A patrol robot's lower body is an open eight-sided tray, and a narrower hood stands on top of it; this part bridges the step between them and gives the hood's gasket a flat seat. With x rearward from the middle axle and y from the centre line, the tray's 1.9 mm walls have their outer corners at (220, ±122), (172, ±198), (-200, ±198) and (-248, ±150) mm. The hood's are at (200, ±65), (156, ±140), (-174, ±140) and (-210, ±65) mm. The gasket reaches 7 mm inside the hood's outline. Four upright tabs that hold the hood down are welded on inside its front and side walls, and end 4.6 mm in from its outside. An electronics shelf of 104 x 152 mm with 8 mm corners, centred at x = 136 mm, must pass down through the middle. It is outdoors, and 50 a year are made.

A flat ring answers all of this, so it is laser-cut from 2.28 mm 5052 sheet, which welds well to the tray, and powder-coated after welding.

Its outside follows the tray's outline, so the weld runs along a flush edge. The opening lies 7 mm inside the hood's outline at the sides and corners, and 9 mm at front and rear. The gasket is therefore supported over its whole width, and the tabs stand fully on metal, with 4.4 mm to spare at the front and 2.4 mm at the sides.

That leaves an opening of 392 x 266 mm. The shelf sets its rear end: the shelf's edge is at x = 188 mm and the opening's at 191 mm. At the rear corners the shelf passes by less than 1 mm, so it has to be lowered straight. The opening's corners are rounded to 8 mm. The ring is 65 mm wide at the sides and 29 mm at the rear.

CAD program (CadQuery, mm):

```python
"""Shoulder."""

import cadquery as cq

MEDIUM = 2.28
TRAY_PLAN = [(220, 122), (172, 198), (-200, 198), (-248, 150)]
SHOULDER_Z = 412
HOOD_PLAN = [(200, 65), (156, 140), (-174, 140), (-210, 65)]


def level(z):
    return cq.Workplane("XY", origin=(0, 0, z))


def mirrored(half):
    """The corners of a whole outline from those of its +v half."""
    return half + [(u, -v) for u, v in reversed(half)]


def offset_corners(points, distances):
    """The corners of a closed line whose legs are each moved to their left."""
    points = [cq.Vector(*p) for p in points]
    lefts = [cq.Vector(0, 0, 1).cross(b - a).normalized() for a, b in zip(points, points[1:] + points[:1])]
    moved = []
    for k, p in enumerate(points):
        a, b = lefts[k - 1], lefts[k]
        da, db = distances[k - 1], distances[k]
        det = a.cross(b).z
        moved.append((p.x + (da * b.y - db * a.y) / det, p.y + (db * a.x - da * b.x) / det))
    return moved


def octagon(plan, insets=(0,) * 5):
    """The eight corners of a body's plan, with its walls moved inward."""
    return offset_corners(mirrored(plan), [*insets[1:], *insets[-2::-1]])


opening = (
    level(SHOULDER_Z - MEDIUM)
    .polyline(octagon(HOOD_PLAN, (9, 7, 7, 7, 9)))
    .close()
    .extrude(MEDIUM)
    .edges("|Z")
    .fillet(8)
)

shoulder = (
    level(SHOULDER_Z - MEDIUM)
    .polyline(octagon(TRAY_PLAN))
    .close()
    .extrude(MEDIUM)
    .edges("|Z")
    .fillet(3)
    .cut(opening)
)

result = shoulder
```
